The blower motor of a paint sprayer, 550 g, must sit soft and airtight in its duct. You design what goes between them.

The motor is held by its fan casing, a drum 70 mm across and 18 mm long. Air leaves through slots in the drum's front face, all within 59 mm diameter, and enters through a 24 mm eye at the back. The duct's bore is 74.2 mm at the front and widens by 0.5 mm toward the back. Its front seat is a flat ring from 61 to 74 mm diameter. At the rear a cover presses with a ring from 64 to 67.2 mm diameter. These two faces are 22 mm apart, with the drum midway.

Pressure in front can reach 0.2 bar, which pushes the motor back with 77 N. The air is warm and dry. No air may leak back round the drum. Parts vary by a few tenths, and the cover must still close by hand. 100,000 a year.

If the whole ring were squeezed, the cover would not close by hand, because solid rubber has nowhere to go. So I make the band thinner than its gap and let only small beads and ribs touch.

It is pressed in EPDM, which stands the warm air. The band is 1.7 mm thick round the drum, with 1.8 mm lips over both ends. The front lip opens to 66.4 mm and clears the air slots; the rear one reaches in to 60 mm, so that it covers the cover's ring.

One bead round the front reaches 75.3 mm diameter and is squeezed about 0.5 mm in the bore: that is the air seal. Eight ribs along the band centre the motor. A bead on each end face stands 0.3 mm past its seat and takes up the play lengthwise.

The 77 N push reaches the cover's ring through the rear bead alone, as the lip stands 0.2 mm clear. Squeezed, the bead touches about 1.2 mm wide, some 250 mm², so the push adds about 0.3 MPa. The lips are small enough to strip off the mould's core.

The part in OpenSCAD (millimetres):

```openscad
// Motor cushion. Its axis is x, with the front toward -x; x counts from the
// sprayer's own origin, which puts the drum's front face at 177.

$fn = 96;

FAN_X = 177;
FAN_L = 18;
FAN_R = 35;

front = FAN_X - 1.8;
back = FAN_X + FAN_L + 1.8;
band = FAN_R + 1.7;

bead_fn = 32;

// Profiles are drawn as [radius, position along the axis].

// drawn free: duct and cover squeeze only its beads and ribs, which have room to spread
module cushion() {
    polygon([
        [33.2, front], [band, front], [band, back], [30, back], [30, FAN_X + FAN_L],
        [FAN_R, FAN_X + FAN_L], [FAN_R, FAN_X], [33.2, FAN_X]
    ]);
}

// seals against the duct's bore
module seal() {
    translate([band - 0.25, FAN_X + 1])
        circle(r = 1.2, $fn = bead_fn);
}

// hold the motor along its axis
module beads() {
    for (p = [[34.3, front + 0.3], [32.8, back - 0.3]])
        translate(p)
            circle(r = 0.8, $fn = bead_fn);
}

// ribs centre the motor
module ribs() {
    for (i = [0:7])
        rotate([0, 0, i * 360 / 8])
            translate([band, 0, FAN_X + 1])
                cylinder(h = FAN_L - 1, r = 0.9, $fn = bead_fn);
}

rotate([0, 90, 0])
    union() {
        rotate_extrude()
            union() {
                cushion();
                seal();
                beads();
            }
        ribs();
    }
```
